- 12,000 a year, four per toaster.
- Use: the rear hinge of a pair of sandwich tongs. Two links, one per half, turn side by side on a 3 mm pin.
- Datum: the pin's axis.
- Arm: a level 7.14 mm rod, parallel to the pin, with its centre 15 mm to the side and 13 mm below. The link joins it permanently.
- When the tongs are at rest, the rod's underside lies on a flat cover and must stay clear.
- Jaw wires hang from the rod 10 mm ahead of the link and 14 mm behind it.
- Motion: 50° between the halves.
- Load: about 100 N, pulling the rod sideways towards the pin, when a hand squeezes hard and the jaws are blocked.
- Heat, crumbs, frequent washing.

The rod lies below and to one side of the pin, and its underside has to stay clean. The link therefore arches over from the pin and comes down steeply on top of the rod, where it is welded.

It is 9 mm wide and 1.5 mm thick. The 100 N acts 9.4 mm above the weld. The flat foot touches the round rod only along its top, and 2.5 mm to either side the gap is already 1 mm. The weld must therefore be filled from both faces, through the full thickness and at least 5 mm wide across the rod. The bending stress there is then 100 × 9.4 / (1.5 × 5² / 6) = 150 MPa. That is below the yield of stainless 304, about 210 MPa, but leaves no room for a shorter weld. The steel is chosen for the weld and for washing.

The pin end is fully rounded, with a 3.2 mm hole that leaves 2.9 mm of metal round it, about twice the thickness. That much lets a compound die pierce the hole and cut the outline in one stroke.

At this number the die pays, and a curved outline costs no more per piece than a straight one. The pieces are tumbled, so that no burr cuts a hand or binds between the links.

CAD program (FreeCAD, mm):

```python
"""Rear link. Arches from the rear rivet down to the top of the rod."""

import math

import FreeCAD as App
import Part
from FreeCAD import Vector

ROD_D = 25.4 * 9 / 32  # stock rod at the rolling size of M8
ROD_X = 15
PIVOT_UP = 13
REAR_LINK_W = 9
PLATE_T = 1.5
PIVOT_HOLE = 3.2

drop = PIVOT_UP - ROD_D / 2
radius = (ROD_X**2 + drop**2) / (2 * drop)
outer = radius + REAR_LINK_W / 2
inner = radius - REAR_LINK_W / 2
diag = math.sqrt(0.5)

top = Vector(0, REAR_LINK_W / 2, 0)
bottom = Vector(0, -REAR_LINK_W / 2, 0)
outer_end = Vector(math.sqrt(outer**2 - (radius - drop) ** 2), -drop, 0)
inner_end = Vector(math.sqrt(inner**2 - (radius - drop) ** 2), -drop, 0)

outline = Part.Wire([
    Part.Arc(top, Vector(outer * diag, outer * diag - radius, 0), outer_end).toShape(),
    Part.LineSegment(outer_end, inner_end).toShape(),
    Part.Arc(inner_end, Vector(inner * diag, inner * diag - radius, 0), bottom).toShape(),
    Part.Arc(bottom, Vector(-REAR_LINK_W / 2, 0, 0), top).toShape(),
])
link = Part.Face(outline).extrude(Vector(0, 0, PLATE_T))

# Round the two upright edges at the rod end
rod_edges = [
    e for e in link.Edges
    if abs(e.CenterOfMass.z - PLATE_T / 2) < 1e-3 and abs(e.CenterOfMass.y + drop) < 1e-3
]
link = link.makeFillet(1, rod_edges)

link = link.cut(Part.makeCylinder(PIVOT_HOLE / 2, PLATE_T + 2, Vector(0, 0, -1)))

result = link
Part.show(result)
```
